Staff free a robot's wheel brake by pulling a Bowden cable. The wire draws a lever on the wheel motor, and the cable's sleeve needs a firm stop that travels with the wheel.

Datum: the middle of the wheel slider's top face, with x toward the wheel.

- The top face reaches from x = -18 to 18 mm and has two M4 threads at x = 0, y = ±7 mm.
- The wire runs along x at y = 0, 23 mm above the face. The lever's eye is at x = 19 mm.
- The sleeve ends in an M6 threaded adjuster with a lock nut, on the side away from the wheel.
- Springs of 28 mm diameter stand at y = ±42 mm.
- A plate hangs 59 mm above the face when the slider is fully up.
- Allow 100 N of thrust from the sleeve, toward the wheel.
- 120 are needed a year.

A bracket with one foot and one upright wall does this job, and stock angle already has that shape. I saw 24 mm lengths from 30 x 30 x 5 mm aluminium 6061 angle, then drill and tap them. No bending or milling is needed.

The wall stands flush with the slider's edge away from the wheel. This leaves the wire its longest free run to the lever. An M6 thread 23 mm up takes the adjuster, in line with the eye.

The foot points toward the wheel, the way the sleeve pushes, so it props the wall. Two 4.5 mm holes take the M4 screws.

The thrust bends the wall above the foot with 100 x 18 = 1,800 N mm. On 24 x 5² / 6 = 100 mm³ that is 18 MPa. At 24 mm long, the piece keeps 16 mm from each spring.

The part in CadQuery (millimetres):

```python
"""Cable stop. A length of angle on the slider, which holds the sleeve of the brake's release cable. x runs toward the wheel."""

import cadquery as cq

CLEAR = {3: 3.4, 4: 4.5, 5: 5.5, 6: 6.6, 8: 9}
CABLE_STOP = 30
CABLE_STOP_LONG = 24
CABLE_STOP_AT = 23
CABLE_STOP_SCREWS = [(0, 7), (0, -7)]
SLIDER = (36, 116, 40)
STOP_WALL = 5

x = -SLIDER[0] / 2
result = (
    cq.Workplane("XZ", origin=(x, 0, 0))
    .polyline(
        [
            (0, 0),
            (CABLE_STOP, 0),
            (CABLE_STOP, STOP_WALL),
            (STOP_WALL, STOP_WALL),
            (STOP_WALL, CABLE_STOP),
            (0, CABLE_STOP),
        ]
    )
    .close()
    .extrude(CABLE_STOP_LONG / 2, both=True)
    .copyWorkplane(cq.Workplane("XY", origin=(0, 0, STOP_WALL)))
    .pushPoints(CABLE_STOP_SCREWS)
    .hole(CLEAR[4], STOP_WALL)
    .copyWorkplane(cq.Workplane("YZ", origin=(x + STOP_WALL, 0, CABLE_STOP_AT)))
    .pushPoints([(0, 0)])
    .hole(6, STOP_WALL)
)
```
